Boiler, pump, valves and flowmeter stand together on a shelf over dry equipment. If one leaks, the water must go to the waste tank. Design the tray under them.

Origin: the drain, a 16 mm tube that goes down through the shelf. x runs right, y to the rear. The free area is x = -550 to 70, y = -240 to 45.

M4 fixing points of the units:
- boiler (-148, -20), (-32, -60)
- hot valves (-172, -170), (-8, -170)
- cold valves (-374, -170), (-246, -170)
- pump x = -360 and -260, y = -74 and -6
- flowmeter (-460, -70), (-460, -10)

The shelf has holes for M4 at (-460, -180), (-210, -5) and (-5, -110).

The units weigh 4 kg with water. The boiler holds 0.8 L at up to 95 °C. A feed pump supplies the units with up to 2 L/min from two 19 L bottles. No fixing may let water through. We build 200 a year.

Hot water and scale rule out a coated tray that can be scratched, so I choose stainless 304. The shelf bears the weight, and 1 mm is enough. The tray is laser-cut, folded up on four sides, and its corners are welded shut.

It measures 525 x 225 mm and takes in every fixing point. The walls are 12 mm high. That holds about 523 x 223 x 11 mm = 1.28 L, or 1.1 L with the units standing in it, so the boiler's 0.8 L stays in even if the drain is blocked. A leak that the feed pump keeps up does not: at 2 L/min it fills the tray in about half a minute. So the drain must be kept clear, and tried with a cup of water at each service. Low walls also keep hoses and nuts easy to reach.

The drain hole is 16.2 mm for the 16 mm tube, which is welded in. It lies near the right rear corner, 20 mm from both walls.

All 15 fixings are M4 studs pressed into 4 mm holes: twelve point up for the units and three down for the shelf. They must be the hardened stainless kind made for stainless sheet, as ordinary ones are too soft to clinch in 304. A pressed-in stud grips its hole, but metal on metal is no sure seal, and any of the 15 could let water through to the dry equipment. So I have each stud sealed on the tray's upper face with silicone that stands 95 °C: a ring round each of the twelve that point up, and a cap over the heads of the three that point down. The units are set down while the rings are still wet, so that their feet press the silicone flat round the studs. A ring is renewed whenever its unit comes off.

The model, in build123d:

```python
"""Leak tray. The water units stand on pressed-in studs, which are sealed with silicone.
Its corners are welded shut; they are drawn open, as they leave the brake."""

import math
from build123d import *

UP = (0, 0, 1)
RIGHT = (1, 0, 0)
FORE = (0, -1, 0)
AFT = (0, 1, 0)


def grid(us, vs):
    return [(u, v) for u in us for v in vs]


def both(middle, half):
    return (middle - half, middle + half)


def about(middles, points):
    """The pattern of points, repeated round each middle."""
    return [(m[0] + u, m[1] + v) for m in middles for u, v in points]


M4 = 4
SKIN = 1
DRAIN_D = 16
WATER_X, WATER_Y, WATER_H, WATER_DRAIN = (55, 580), (395, 620), 12, (560, 600)  # leak tray under the water units
WATER_STUDS = [(100, 420), (350, 595), (555, 490)]
BOILER, BOILER_FEET = (470, 560), [(-58, 20), (58, -20)]
VALVES, VALVE_FEET = (470, 430), grid(both(0, 82), (0,))
COLD_VALVES, COLD_FEET = (250, 430), grid(both(0, 64), (0,))
PUMP, PUMP_FEET = (250, 560), grid(both(0, 50), both(0, 34))
METER, METER_FEET = (100, 560), grid((0,), both(0, 30))
AXES = {"x": RIGHT, "y": AFT, "z": UP}


def across(axis, at):
    """The plane square to an axis; its sketch coordinates are the other two axes, in their order."""
    return {"x": Plane((at, 0, 0), AFT, RIGHT), "y": Plane((0, at, 0), RIGHT, FORE), "z": Plane((0, 0, at), RIGHT, UP)}[axis]


def pad(sketch, axis, start, end, taper=0, mode=Mode.ADD):
    """Extrudes a sketch along an axis; a taper is draft, along +z."""
    extrude(across(axis, min(start, end)) * sketch, amount=abs(end - start), dir=AXES[axis], taper=taper, mode=mode)


def cut(sketch, axis, start, end, taper=0):
    pad(sketch, axis, start, end, taper, Mode.SUBTRACT)


def discs(d, places=((0, 0),), bore=0):
    with BuildSketch() as sketch:
        with Locations(*places):
            Circle(d / 2)
            if bore:
                Circle(bore / 2, mode=Mode.SUBTRACT)
    return sketch.sketch


def strip(path, t, radii=None):
    """Section of a bent sheet that lies to the left of the path. The inside radius is one thickness unless given."""
    points = [Vector(*p) for p in path]
    ways = [(b - a).normalized() for a, b in zip(points, points[1:])]
    left = lambda way: Vector(-way.Y, way.X)
    with BuildSketch() as sketch:
        with BuildLine():
            for side in (0, t):
                last = points[0] + left(ways[0]) * side
                for k, (corner, a, b) in enumerate(zip(points[1:], ways, ways[1:])):
                    turn = math.atan2(a.cross(b).Z, a.dot(b))
                    inside = radii[k] if radii else t
                    radius = inside + t if turn > 0 else inside
                    start, end = (corner + way * radius * math.tan(abs(turn) / 2) for way in (-a, b))
                    Line(last, start + left(a) * side)
                    last = end + left(b) * side
                    TangentArc(start + left(a) * side, last, tangent=a)
                Line(last, points[-1] + left(ways[-1]) * side)
            for end, way in ((points[0], ways[0]), (points[-1], ways[-1])):
                Line(end, end + left(way) * t)
        make_face()
    return sketch.sketch


def channel(us, web, edge, t, swap=False):
    """U section: its web's outside lies at web, between the limits us, and its legs reach edge."""
    path = [(us[0], edge), (us[0], web), (us[1], web), (us[1], edge)]
    path = [p[::-1] for p in path] if swap else path
    return strip(path if (edge > web) != swap else path[::-1], t)


def tray(xs, ys, web, edge, t, inset=0):
    """A level sheet with four flanges; those at front and rear stop short by inset."""
    pad(channel(xs, web, edge, t), "y", ys[0] + 2 * t, ys[1] - 2 * t)
    pad(channel(ys, web, edge, t), "x", xs[0] + max(inset, 2 * t), xs[1] - max(inset, 2 * t))


def turned_round(points):
    return [(-u, -v) for u, v in points]


UNIT_STUDS = about([BOILER], BOILER_FEET) + about([VALVES], VALVE_FEET) + about([COLD_VALVES], COLD_FEET) + about([PUMP], PUMP_FEET) + about([METER], METER_FEET)
xs = [x - WATER_DRAIN[0] for x in WATER_X]
ys = [y - WATER_DRAIN[1] for y in WATER_Y]
h = WATER_H
studs = about(turned_round([WATER_DRAIN]), UNIT_STUDS + WATER_STUDS)

with BuildPart() as pan:
    tray(xs, ys, 0, h, SKIN)
    cut(discs(DRAIN_D + 0.2), "z", 0, SKIN)
    if studs:
        cut(discs(M4, studs), "z", 0, SKIN)

result = pan.part
```
